Oil-filled shock absorber for the front of a 2.6 kg model truck: this is its cylinder. Distances run down the axis from the upper eye.

- Cap: female thread M14 x 1 between 9 and 15 mm; its skirt, 17.4 mm across, must seat at 16.5 mm.
- A rubber diaphragm's rim, 9.6 to 12.2 mm across, seals on the cylinder's end at 9 mm.
- Piston 9.8 mm across on a 3 mm rod. A clip on the rod ends the stroke on the cylinder's floor at 39 mm.
- Rod seals below the floor: two soft O-rings 2.8 x 1.5 mm with a guide 5.55 mm across and 1.8 mm long between them, kept in by a screw cap with M10 x 0.75 thread and 13 mm across.
- The spring's upper seat, with a 14.1 mm bore, slides on from below and rests at 18 mm.
- Silicone oil, no leaks, owner-serviceable.
- 100,000 a year.

Everything hangs on two round surfaces: the bore that the piston slides in and the gland that squeezes the seals. I mould the body in PA6, then ream the 10 mm bore and cut both threads on a lathe.

The piston has 0.1 mm a side. The wall is 1.5 mm at the lower end and 1.9 mm under the flange, where the outside reaches 13.8 mm and still passes the spring seat. The flange, 17.4 mm across from 16.5 to 18 mm, stops the cap on its upper side and carries the spring seat on its lower.

Below the floor, 2 mm thick, a 10 mm neck holds the gland, 5.7 mm across and 5.6 mm long. The gap beside the rod is 1.35 mm, so the 1.5 mm rings are squeezed by a tenth. That keeps drag low and lets the truck settle at its ride height, but it is little for a seal; leakage must be tried on samples.

The model, in OpenSCAD:

```openscad
// Front damper body.

$fn = 96;

BORE = 10;
DRILLED = 9.5;
DAMPER_D = 13;
DAMPER_THREAD = 14;
DAMPER_TOP = 9;
CAP_RIM = 16.5;
CAP_D = 17.4;
FLANGE = 18;
F_NOSE = 48;
GLAND = [2, 7.6];
GLAND_D = 5.7;
SEAL_STACK = 9;
GLAND_THREAD = 10;
GLAND_SHOULDER = 1.5;
GLAND_GRIP = [2.7, 6.4];

nose = F_NOSE;

floor_z = nose - SEAL_STACK;
neck = GLAND_THREAD / 2;

module body() {
    rotate_extrude()
        polygon([
            [BORE / 2, DAMPER_TOP],
            [6.3, DAMPER_TOP],
            [6.35, DAMPER_TOP + 1.5],
            [DAMPER_THREAD / 2, DAMPER_TOP + 2],
            [DAMPER_THREAD / 2, CAP_RIM],
            [CAP_D / 2, CAP_RIM],
            [CAP_D / 2, FLANGE],
            [DAMPER_D / 2 + 0.4, FLANGE],
            [DAMPER_D / 2, floor_z + GLAND_SHOULDER],
            [neck, floor_z + GLAND_SHOULDER],
            [neck, floor_z + GLAND_GRIP[1] - 0.4],
            [neck - 0.55, floor_z + GLAND_GRIP[1]],
            [neck - 0.6, floor_z + GLAND[1]],
            [GLAND_D / 2, floor_z + GLAND[1]],
            [GLAND_D / 2, floor_z + GLAND[0]],
            [1.6, floor_z + GLAND[0]],
            [1.6, floor_z],
            [DRILLED / 2, floor_z],
            [DRILLED / 2, floor_z - 0.5],
            [BORE / 2, floor_z - 0.5],
        ]);
}

body();
```
